Inside a servo motor, the front ball bearing must be held in its housing against thrust toward the rotor. In front, a lip in the housing stops its outer ring. Distances are from the bearing's rear face, positive toward the rotor.

- Bearing: outer ring 62 mm across; only the ring outside 55 mm may be touched.
- The housing's hub ends at -2.0, so the bearing stands proud of it.
- Four M4 screws come through the housing on a 77 mm circle, at 45°, and end at +3.1. No tool or nut can reach behind them.
- The winding starts at +4.0. Free diameter: 104 mm.
- Thrust of 490 N; the ring must also be clamped, with 1,000 N from each screw.
- Dry, warm interior. Quantity: 20,000 a year.

With no room for nuts, the screws have to thread into this part itself. That calls for steel: a ring of S235 plate, 4.76 mm thick, gives each M4 thread nearly seven turns.

The ring is blanked to 90 mm outside and 55 mm inside, which leaves 3.5 mm bearing on the outer ring and nothing on the seal. A full-thickness plate behind the bearing would reach +4.76 and strike the winding. So I turn a recess 1.7 mm deep and 62.3 mm wide, and the bearing sinks into it. The plate then ends at +3.06.

The recess is shallower than the 2.0 mm by which the bearing stands out. That leaves 0.3 mm between plate and hub, and the whole screw force goes into the bearing. Zinc plating keeps the plate from rusting in stock.

The part in OpenSCAD (millimetres):

```openscad
// Bearing retainer. z = 0 is its front face, at -1.7 from the bearing's rear face; z rises toward the rotor.

$fn = 96;
eps = 0.01;

B6206 = [30, 62, 16];
RETAINER_D = 90;
RETAINER_T = 4.76;
RETAINER_STEP = 1.7;
ABUTMENT_D = 55;
CAP_SCREW_PCD = 77;

RETAINER_SEAT_R = B6206[1] / 2 + 0.15;
RETAINER_SEAT = [
    [RETAINER_SEAT_R + 0.3, 0],
    [RETAINER_SEAT_R, 0.3],
    [RETAINER_SEAT_R, RETAINER_STEP],
    [ABUTMENT_D / 2, RETAINER_STEP]
];

module bolt_circle(radius, first, count = 4) {
    for (k = [0 : count - 1])
        rotate([0, 0, first + 360 / count * k])
            translate([radius, 0, 0])
                children();
}

difference() {
    rotate_extrude($fn = 240)
        polygon(concat(RETAINER_SEAT, [
            [ABUTMENT_D / 2, RETAINER_T],
            [RETAINER_D / 2, RETAINER_T],
            [RETAINER_D / 2, 0]
        ]));

    bolt_circle(CAP_SCREW_PCD / 2, 45)
        translate([0, 0, -eps])
            cylinder(h = RETAINER_T + 2 * eps, r = 4 / 2);
}
```
